A drawer is kept from falling out by two turn buttons that hang behind the front rail. I need the piece that carries one of them.

Work from the corner where the rail's rear face meets the inner face of the drawer runner; heights are from the rail's underside. The button's front face must lie 59 mm behind the rail. It pivots on a 4 x 50 wood screw that passes through its 16 mm thickness, 12.5 mm up and 12 mm in from the runner. The button is 20 mm wide and hangs down, and the drawer's back pulls it toward the rail, on average 8 mm below the rail's underside.

The drawer passes 2.5 mm below the rail's underside. A dust panel lies 26.4 mm above it. The runner's face is free for fixing. The rail's rear face is curved: 24 mm in from the runner it lies 0.8 mm farther forward.

In the worst case one button takes the whole 200 N. It is fitted last, by hand, through the open drawer. 800 a year.

The force pushes toward the rail, so the simplest answer is a strut: a beech block 59 mm long that butts on the rail and is glued to the runner's face. It is cut from planed strip and drilled once.

The section is 24 x 23 mm, with the screw in its centre. It sits 1 mm above the rail's underside, clear of the drawer, and ends 2.4 mm below the dust panel.

The button levers over the block's lower edge, 11.5 mm under the screw and 9 mm above the force. The screw therefore sees 200 x 9 / 11.5 = 157 N of pull, which is little for 34 mm of thread in beech. The pilot is 2.8 mm across and 36 mm deep, so the point does not split the wood.

The rail curves away from the block's square end, so they touch only beside the runner, and the glue must be able to carry the load alone. Its mean shear is 200 / (59 x 23) = 0.15 MPa. The force also acts 20.5 mm below the middle of the joint, and this twist of 4100 Nmm adds 0.10 MPa along the block and 0.27 MPa across it at the corners: √((0.15 + 0.10)² + 0.27²) = 0.37 MPa. As it acts 12 mm off the runner's face, there is a peel of 200 x 12 x 6 / (23 x 59²) = 0.18 MPa too. Wood glue on long grain holds several MPa. That allows it to be rubbed into place without clamps.

The part in CadQuery (millimetres):

```python
"""Stop block. Glued to the runner, it butts on the front rail; the turn button lies on z = 0.

The origin is on the screw's axis, not in the corner of rail and runner; z points to the rear.
"""

import cadquery as cq

POST = 48
CATCH_PILOT = (2.8, 36)
BACK_T = 14
BOX_END = 412
TRAVEL = 275  # two thirds of the box
CATCH_T = 16
STOP_W, STOP_H, STOP_L = 24, 23, BOX_END - BACK_T - TRAVEL - CATCH_T - POST  # its block behind the front rail

result = (
    cq.Workplane("XY")
    .rect(STOP_W, STOP_H)
    .extrude(-STOP_L)
    .faces(">Z")
    .workplane()
    .hole(*CATCH_PILOT)
)
```
